On each side of a warehouse robot a suspension arm swings up against a polyurethane buffer, and this piece must hold that buffer above the arm. It rests on two hexagon posts, 13 mm across flats and 48 mm apart, with M8 threads in their tops. The buffer hangs midway between them; it is 30 mm in diameter and has an M6 stud 10 mm long. When the whole loaded robot stands on its drive wheels, the buffer pushes up with 6.4 kN. A cable tray passes 25 mm above the posts' tops, and must clear any screw heads too. We need 4,000 a year.

It is a short beam, loaded in the middle: 6.4 kN × 48 mm / 4 = 77 N m. A flat bar of S355, 30 mm wide and 12.7 mm thick, has 645 mm³ of section modulus beside its centre hole. That gives 119 MPa, a third of the steel's yield.

The thickness also suits its neighbours. The buffer's 10 mm stud screws in fully without coming out on top. An M8 cap head adds 8 mm, so the stack is 20.7 mm high and passes under the tray with 4 mm to spare.

The outline is laser cut, 66 mm long with 6 mm corners. The two 9 mm holes and the M6 thread are then drilled and tapped in a jig. The bar is symmetrical, so it can't be fitted the wrong way round.

CAD program (CadQuery, mm):

```python
"""Buffer bar. Spans a rocker on two posts; the upper buffer is screwed into its underside"""

import cadquery as cq

CLEAR = {3: 3.4, 4: 4.5, 5: 5.5, 6: 6.6, 8: 9, 10: 11}  # ISO 273 medium

BAR_L = 66
BAR_W = 30
BAR_T = 12.7
BAR_PITCH = 48

BAR_HOLES = [(BAR_PITCH / 2, 0), (-BAR_PITCH / 2, 0)]

bar = (
    cq.Workplane("XY")
    .rect(BAR_L, BAR_W)
    .extrude(BAR_T)
    .edges("|Z")
    .fillet(6)
)
bar = bar.cut(cq.Workplane("XY").pushPoints(BAR_HOLES).circle(CLEAR[8] / 2).extrude(BAR_T))
bar = bar.cut(cq.Workplane("XY").circle(6 / 2).extrude(BAR_T))

result = bar
```
